A small air gripper hangs from a robot bracket by a threaded steel stem, and this lid ties that stem to the gripper's 30 × 17 mm housing while keeping it from turning when the bracket nut is tightened. From the centre of the housing's top face, the M3 threads are at 10.5 mm left and right, the stem's knurled neck is 11.03 mm across with a 14.9 mm collar below the lid, standing slightly proud, and a 4.3 mm switch channel with a 3 mm wide mouth comes up 8 mm to the right and 6.3 mm forward. The flat bracket bears on top, each screw carries up to 250 N, and 2,000 lids a year are wanted.

The lid must press on the collar, grip the knurl and leave a flat top for the bracket. I mill it from 6061-T6 to the housing's 30 × 17 mm outline, 4 mm thick. The 11 mm hole is 0.03 mm under the knurled neck, so the stem is pressed in and can't turn with the nut.

The bracket rules out raised screw heads, so both holes are countersunk to 6.9 mm. The countersink is 1.75 mm deep, which leaves 2.25 mm of plate under it to carry the 250 N.

The switch has to slide in from above, so the channel runs on through the lid as an open notch. I make it 4.6 mm round, 0.3 mm over the channel, so a lid that sits slightly off doesn't block the switch. About 1 mm of metal remains between notch and countersink.

CAD program (build123d, mm):

```python
"""Cap."""

from build123d import *

BODY_W = 30
BODY_T = 17
BODY_CHAMFER = 0.5
EDGE = 0.3  # broken edges and lead-ins
GROOVE_X = 8
GROOVE_D = 4.3
GROOVE_SINK = 2.2  # its axis under the front face
MOUTH_W = 3
MOUTH_CHAMFER = 0.2
NOTCH_D = GROOVE_D + 0.3  # through the cap: the switch passes a cap that sits a little off
NOTCH_W = MOUTH_W + 2 * MOUTH_CHAMFER
CAP_T = 4
SCREW_X = 10.5
SCREW_CLEAR_D = 3.4
SINK_D = 6.9
CAP_HOLE_D = 11
GROOVE_Y = GROOVE_SINK - BODY_T / 2

with BuildPart() as cap:
    with BuildSketch() as outline:
        Rectangle(BODY_W, BODY_T)
        chamfer(outline.vertices(), BODY_CHAMFER)
    extrude(amount=CAP_T)
    with Locations((0, 0, CAP_T)):
        Hole(CAP_HOLE_D / 2)
    chamfer(cap.faces().filter_by(Plane.XY).edges(), EDGE)
    with Locations((-SCREW_X, 0, CAP_T), (SCREW_X, 0, CAP_T)):
        CounterSinkHole(SCREW_CLEAR_D / 2, SINK_D / 2, counter_sink_angle=90)

    # the sensor groove runs on through the cap
    with BuildSketch():
        with Locations((GROOVE_X, GROOVE_Y)):
            Circle(NOTCH_D / 2)
            Rectangle(NOTCH_W, NOTCH_D, align=(Align.CENTER, Align.MAX))
    extrude(amount=CAP_T, mode=Mode.SUBTRACT)

result = cap.part
```
